The upper body of a messenger robot turns endlessly on this upright shaft, and its cables pass down the middle. Distances are in mm below the underside of the body's floor disc.
- Floor disc: 6 thick, bore 35, four M5 screws on a 54 circle.
- Fixed top plate: 6 below.
- Two 6007 bearings (35 × 62 × 14) at 8 to 22 and 46 to 60. They must run without play.
- Belt pulley, clamping hub with bore 25, at 76 to 102.
- Slip ring rotor, 16 across, rising from below up to 104; it must turn with the shaft.
- Fixed plate at 114. With the slip ring out, an HTD 5M belt, up to 3.8 thick, must slide in flat above it.
- Loads: 200 N of weight, 35 N m of tilting when someone pushes the head, 12 N m of torque.
- 20 a year.

The bearings are 38 mm apart between centres, so 35 N m puts 920 N on each, well within a 6007. At the upper one the hollow shaft sees 35,000 / 4,025 = 9 MPa. Strength isn't the question; true seats, a thread and a thin flange are, so I turn it from C45 and grind the bearing seat.

A 16 mm bore takes the rotor and the cables. At the top a 70 mm flange, 5 mm thick, fits under the disc with 1 mm left above the fixed plate. It has four M5 threads, and a 4 mm high spigot centres the disc.

Below the flange a 43 mm shoulder meets the upper bearing's inner ring. Under the lower bearing comes an M35 × 1.5 thread with a run-out groove, so a locknut can clamp both inner rings on the sleeve between them, whose length sets the play.

The shaft then steps down to 25 mm for the pulley and ends at 110 mm, 4 mm above the plate, for the belt to pass. An M4 set screw near that end grips the rotor.

CAD program (CadQuery, mm):

```python
"""Turret shaft. Its lower end is z = 0 and z points up, so the floor disc's underside is at z = 110. Names that end in _Z or _TOP are heights above the ground."""

import cadquery as cq

BASE_TURN = -84.5  # degrees; with the first of BAYS added, the set screw's bearing from +x
PLATE_T = 6
MID_Z = 170
MID_TOP = MID_Z + PLATE_T
BAYS = (60, 300)  # degrees; only the first is used here
STEER_BELT_W = 15
STEER_BELT_LIFT = 11.5
STEER_Z = MID_TOP
SPINDLE_Z, SPINDLE_SCREW, SPINDLE_PCD, SPINDLE_THREAD = MID_TOP + 4, 3.5, 54, (38, 50)  # the turret shaft; with the slip ring out, a belt slides under its end
TURRET_SEAT = 35
EASY = -0.01
SLIP = -0.02
PILOT = -0.04
TURRET_PULLEY_TOP = STEER_Z + STEER_BELT_LIFT + STEER_BELT_W + STEER_BELT_LIFT  # this pulley hangs upside down
DISC_Z = 290
LEAD_IN = 0.5

SPINDLE_RELIEF = 32.6, SPINDLE_THREAD[1] - 1, SPINDLE_THREAD[1] + 2

pulley_r = (25 + SLIP) / 2
pulley_top = TURRET_PULLEY_TOP - SPINDLE_Z
thread_r = TURRET_SEAT / 2
seat_r = (TURRET_SEAT + EASY) / 2
pilot_r = (TURRET_SEAT + PILOT) / 2
relief_d, relief_z0, relief_z1 = SPINDLE_RELIEF

# Half section as (radius, z), up the outside and back down the bore
profile = [
    (pulley_r - LEAD_IN, 0),
    (pulley_r, LEAD_IN),
    (pulley_r, pulley_top),
    (15 - LEAD_IN, pulley_top),
    (15, pulley_top + LEAD_IN),
    (15, SPINDLE_THREAD[0]),
    (thread_r - LEAD_IN, SPINDLE_THREAD[0]),
    (thread_r, SPINDLE_THREAD[0] + LEAD_IN),
    # run-out of the M35 x 1.5 thread
    (thread_r, relief_z0),
    (relief_d / 2, relief_z0),
    (relief_d / 2, relief_z1),
    (seat_r, relief_z1),
    (seat_r, 102),
    (21.5 - LEAD_IN, 102),
    (21.5, 102 + LEAD_IN),
    (21.5, 105),
    (35 - LEAD_IN, 105),
    (35, 105 + LEAD_IN),
    (35, 110 - LEAD_IN),
    (35 - LEAD_IN, 110),
    (pilot_r, 110),
    (pilot_r, 114 - LEAD_IN),
    (pilot_r - LEAD_IN, 114),
    (8 + LEAD_IN, 114),
    (8, 114 - LEAD_IN),
    (8, LEAD_IN),
    (8 + LEAD_IN, 0),
]

shaft = cq.Workplane("XZ").polyline(profile).close().revolve(360, (0, 0), (0, 1))

# Screw holes in the flange
disc_screws = (
    cq.Workplane("XY", origin=(0, 0, DISC_Z - SPINDLE_Z))
    .polarArray(SPINDLE_PCD / 2, 45, 360, 4)
    .circle(2.5)
    .extrude(-5)
)

# Set screw hole, from the outside into the bore
set_screw = (
    cq.Workplane("YZ", origin=(pulley_r, 0, SPINDLE_SCREW))
    .circle(2)
    .extrude(-8)
    .rotate((0, 0, 0), (0, 0, 1), BASE_TURN + BAYS[0])
)

result = shaft.cut(disc_screws).cut(set_screw)
```
